- Crowns a hand prayer wheel, holds its bearings together on the shaft, and comes off by hand when the owner opens the drum.
- Datum: top face of the upper bearing, flush with the drum's lid.
- Bearing: 4 mm bore. Its inner ring, 5.6 mm across, stands still and must be clamped; nothing else may be touched.
- Lid: turns at up to 200 rpm round a 9 mm bore. If the drum works loose, this part must stop it from leaving the shaft.
- Shaft: thread M3.5 x 0.6 from 1 to 7 mm above the datum; below it, a cone that narrows from 4 mm at -0.3 mm to 3.05 mm at 0.6 mm. The thread gets a weak thread locker, which a hand undoes.
- Load: 150 N upward.
- The box leaves 40 mm of height.
- 20,000 a year.

It is a cap nut shaped as a vase and a lotus bud, turned from brass C360 bar, plated gold and lacquered.

A step 5.2 mm across and 1 mm high presses on the inner ring only. It holds the 12 mm foot 1 mm above the turning lid. The foot overlaps the lid's 9 mm bore by 1.5 mm all round, so a loose drum can't get past it. The same 12 mm gives the fingers something to turn.

The mouth is opened to 4.2 mm for 1.5 mm, which clears the shaft's cone. Above it the thread is tapped to 9.5 mm and drilled to 10.5 mm. The shaft reaches only 7 mm, so the tap's lead lies beyond its tip and about 5 mm of full thread engages. The drilling's full width stops below the 5 mm neck from 11 to 12 mm. Only the drill's point runs on, about 0.4 mm into the neck, and leaves over 1.8 mm of brass all round. The bud ends at 21 mm.

CAD program (FreeCAD, mm):

```python
"""Finial."""

import math

import FreeCAD as App
import Part
from FreeCAD import Vector

EDGE = 0.3  # chamfer of turned pieces
SHOULDER_D = 5.2  # the step bears on the inner ring alone
NUT_THREAD = 3.5
NUT_PITCH = 0.6
FINIAL = [(6, 1.3, 0), (6, 2.5, 0), (5, 3.7, 0), (5, 4, 0), (6, 6.2, 3), (4.6, 9.2, 4), (2.5, 11, 0), (2.5, 12, 0), (3.8, 15, 4), (2.6, 17.8, 4), (0.8, 20.4, -9), (0, 21, 0.85)]
STEP_H = 1  # clamps the inner ring, and keeps the foot off the lid
FINIAL_TAPPED, FINIAL_DRILLED = 9.5, 10.5  # the tap's lead of three pitches lies beyond the shaft's tip
MOUTH_D, MOUTH_H = 4.2, 1.5  # clears the shaft's cone and the run-out of its thread

points = [
    Vector(0, 0, 0),
    Vector(SHOULDER_D / 2, 0, 0),
    Vector(SHOULDER_D / 2, 0, STEP_H),
    Vector(FINIAL[0][0] - EDGE, 0, STEP_H),
]
edges = [Part.LineSegment(a, b).toShape() for a, b in zip(points, points[1:])]
start = points[-1]
for r, z, arc in FINIAL:
    end = Vector(r, 0, z)
    if arc:
        chord = end - start
        sagitta = abs(arc) - math.sqrt(arc**2 - (chord.Length / 2) ** 2)
        outward = Vector(chord.z, 0, -chord.x).normalize()
        middle = (start + end) * 0.5 + outward * math.copysign(sagitta, arc)
        edges.append(Part.Arc(start, middle, end).toShape())
    else:
        edges.append(Part.LineSegment(start, end).toShape())
    start = end
edges.append(Part.LineSegment(start, points[0]).toShape())

profile = Part.Face(Part.Wire(edges))
finial = profile.revolve(Vector(0, 0, 0), Vector(0, 0, 1), 360)
finial = finial.cut(Part.makeCylinder((NUT_THREAD - NUT_PITCH) / 2, FINIAL_DRILLED))
finial = finial.cut(Part.makeCylinder(NUT_THREAD / 2, FINIAL_TAPPED))
finial = finial.cut(Part.makeCylinder(MOUTH_D / 2, MOUTH_H))

result = finial
Part.show(result)
```
